Please design the deck of a quadcopter: the four arms lie under it and the electronics stand on it. The arms are 7 mm thick, and their screws clamp them between the deck and a 3 mm bottom plate, which shares their load. Datum is the craft's centre, midway between the four arms, x toward the tail, in mm.

- Arms: M3 screws come up at (±15.25, ±15.25) and (±29, ±33) and need a thread here; others pass down at (±26, ±42). Steel pins of 3 mm, held by the deck, place the arms at (±9.5, ±7.8) and (±21.1, ±22.8).
- M3 screws come up into standoffs at (85, ±11), (35, ±19), (-35, ±19) and (-83, ±14.5), receiver posts at (56, ±10), and the video transmitter at (-75.25, ±15.25) and (-44.75, ±15.25).
- Two camera side plates, 2.5 mm thick, stand on 8 mm tabs at (-96, ±10.75).
- A lead of six thin wires, 5 mm wide, passes down through the deck at (-57, 0).

Each arm may lift with 38 N, 212 mm from the centre. Outdoors, dry, up to 40 °C. We need 10,000 a year. The shop can't cut carbon-fibre or glass-epoxy sheet.

Screws, pins and tabs all enter the deck through holes square to its face, so it can be one flat plate. I rout it from 3 mm phenolic laminate, which the shop's router accepts and which needs no mould.

Eight 4.2 mm holes take knurled press nuts for the screws that come up through the arms. The nuts' flanges lie on top, so tightening pulls them into the plate. The pin holes are reamed to 2.98 mm for a press fit on the 3 mm pins, over the full 3 mm of thickness. The other screws get 3.2 mm clearance holes.

The outline spreads to 94 mm at the arm screws and narrows to 34 mm at the tail; it is 207.5 mm long. Six windows take out material between the holes; the one at x = -58 also lets the six-wire lead through.

The camera slots are 9.4 x 2.8 mm, leaving 0.15 mm beside each tab. Their 1.05 mm corner radius suits a 2 mm cutter.

The model, in CadQuery:

```python
"""Deck."""

import math
import cadquery as cq

MOTOR_X, MOTOR_Y = 130, 168
SWEEP = math.atan2(MOTOR_Y, MOTOR_X)
CORNERS = ((1, 1), (-1, 1), (-1, -1), (1, -1))  # rear right, front right, front left, rear left
PLATE_T = 3
M3_HOLE = 3.2
STACK = 30.5  # the standard 30.5 mm M3 pattern of flight stacks and video transmitters
ROOT_SCREWS = ((STACK / 2, STACK / 2), (29, 33), (26, 42))  # two go up into the deck's nuts, the outermost down into the bottom plate's
DOWEL_AT = (12, 31)
DOWEL_SEAT = 2.98  # reamed H7 in the deck, a press fit on the m6 dowel
STANDOFFS = ((85, 11), (35, 19), (-35, 19), (-83, 14.5))
NUT_HOLE = 4.2
LOBES = ((15, 39.5, 3), (20, 39.5, 1.5), (22, 47, 4), (30.5, 47, 3.5), (32.5, 42.5, 1.5), (40, 43.5, 4), (44.5, 36, 4))
WAIST = (0, 26.5, 14)
DECK_SIDE = ((38.5, 29, 5), (42, 21, 5))
DECK_TAIL = ((60, 21, 6), (68, 17, 6), (90.5, 17, 4))
DECK_NOSE = ((-80, 21, 5), (-91, 18, 6), (-96, 15, 6), (-105, 15, 6), (-117, 13, 1.5))
NOSE_WINDOW = (-109.5, 9, 19)  # x, length, width
DECK_WINDOWS = ((-58, 16, 18), (-75, 8, 16), (48, 10, 10), (72, 12, 16), (0, 12, 16))
WINDOW_R = 2
CAMERA_W = 19
CHEEK_T = 2.5
CHEEK_TABS = ((-96, 8), (-91.5, 5))  # x and length of the lower and the upper tab
SLOT_PLAY, SLOT_R, SLOT_END = 0.15, 1.05, 0.7
VTX_X = -60
RX_X = 56
RX_POST_Y = 10


def outline(corners):
    """A closed wire through corners (x, y, radius)."""
    points = [cq.Vector(x, y, 0) for x, y, _ in corners]
    arcs = []
    for i, (_, _, radius) in enumerate(corners):
        back = (points[i - 1] - points[i]).normalized()
        ahead = (points[(i + 1) % len(points)] - points[i]).normalized()
        reach = radius / math.tan(back.getAngle(ahead) / 2)
        arcs.append((points[i] + back * reach, points[i] + ahead * reach))

    wire = cq.Workplane("XY").moveTo(arcs[0][1].x, arcs[0][1].y)
    for start, end in [*arcs[1:], arcs[0]]:
        wire = wire.lineTo(start.x, start.y).tangentArcPoint((end.x, end.y), relative=False)
    return wire.close()


def both_sides(half):
    """Corners of the +y side, followed by their mirror images."""
    return [*half, *[(x, -y, r) for x, y, r in reversed(half) if y]]


def forward(corners):
    """Corners of the rear half, mirrored to the front."""
    return [(-x, y, r) for x, y, r in corners]


def pairs(spots):
    return [(x, side * y) for x, y in spots for side in (1, -1)]


def fours(spots):
    return [(sx * x, sy * y) for x, y in spots for sx, sy in CORNERS]


def on_arm(x, y):
    """A place in the rear right quarter, along and across its arm."""
    return x * math.cos(SWEEP) + y * math.sin(SWEEP), y * math.cos(SWEEP) - x * math.sin(SWEEP)


def off_arm(along, across):
    return along * math.cos(SWEEP) - across * math.sin(SWEEP), along * math.sin(SWEEP) + across * math.cos(SWEEP)


def dowel_spots():
    across = on_arm(*ROOT_SCREWS[0])[1]
    return fours([off_arm(along, across) for along in DOWEL_AT])


def cutter(spots, length, width, radius):
    """Rounded rectangles through the plate."""
    return cq.Workplane("XY").pushPoints(spots).rect(length, width).extrude(PLATE_T).edges("|Z").fillet(radius)


def cheek_slots(x, length):
    """The two slots for a tab of each camera plate."""
    spots = pairs([(x, (CAMERA_W + CHEEK_T) / 2)])
    return cutter(spots, length + 2 * SLOT_END, CHEEK_T + 2 * SLOT_PLAY, SLOT_R)


quarter = [*LOBES, *DECK_SIDE]
deck = outline(both_sides([*reversed([*quarter, *DECK_TAIL]), WAIST, *forward(quarter), *DECK_NOSE])).extrude(PLATE_T)
for x, length, width in (NOSE_WINDOW, *DECK_WINDOWS):
    deck = deck.cut(cutter([(x, 0)], length, width, WINDOW_R))
deck = deck.cut(cheek_slots(*CHEEK_TABS[0]))
deck = (
    deck.faces(">Z")
    .workplane(origin=(0, 0, PLATE_T))
    .pushPoints(fours(ROOT_SCREWS[:2]))
    .hole(NUT_HOLE)
    .pushPoints(dowel_spots())
    .hole(DOWEL_SEAT)
    .pushPoints([
        *fours(ROOT_SCREWS[2:]),
        *pairs([*STANDOFFS, (RX_X, RX_POST_Y), (VTX_X - STACK / 2, STACK / 2), (VTX_X + STACK / 2, STACK / 2)]),
    ])
    .hole(M3_HOLE)
)

result = deck
```
